A 58 mm suction hose runs above the swinging upper arm of a manipulator and has to be held clear of it near the arm's rear end. Taking the arm's flat top face as datum, the hose's centre lies 110 mm up; it sits in a bought pipe clamp whose round boss, 16 mm across, ends 46 mm below that centre and has an M10 thread 13 mm deep, while the arm is painted steel box tube, 60 mm wide, whose top wall ends 17.6 mm behind the clamp's centre line. Allow for a sideways tug of 100 N on the hose as the joints move; we build 60 machines a year with one of these in each.

The clamp's boss ends 64 mm above the arm, so that is the height of the post. It is turned from S235 bar, which welds directly to the arm's top wall. The diameter is 16 mm, the same as the boss, so the two meet flush.

An M10 stud stands 11 mm above the shoulder and stays short of the bottom of the 13 mm thread. Its first 3 mm are relieved to 7.6 mm, which lets the threading tool run out and the boss seat fully on the shoulder.

That neck is the weakest place. A 100 N tug 46 mm above it makes 4.6 N·m, and over 43 mm³ this is 107 MPa. At the foot, 11 N·m over 402 mm³ is only 27 MPa. The foot stays 9.6 mm inside the end of the wall, which leaves room for the weld.

The model, in OpenSCAD:

```openscad
// Tail post.

$fn = 96;

UPPER_H = 100;
CLAMP_FOOT = 46;
POST_D = 16;
POST_STUD = 10;
TAIL_CLAMP = [-355, 160];

edge = 0.5;
groove_d = 7.6;
groove_h = 3;
stud_d = 10;

function post_height(clamp) = clamp[1] - CLAMP_FOOT - UPPER_H / 2;

height = post_height(TAIL_CLAMP);
top = height + POST_STUD + 1;

// Every edge that stands out is chamfered, but not a groove's.
rotate_extrude()
    polygon([
        [0, 0],
        [POST_D / 2 - edge, 0],
        [POST_D / 2, edge],
        [POST_D / 2, height],
        [groove_d / 2, height],
        [groove_d / 2, height + groove_h],
        [stud_d / 2, height + groove_h],
        [stud_d / 2, top - edge],
        [stud_d / 2 - edge, top],
        [0, top]
    ]);
```
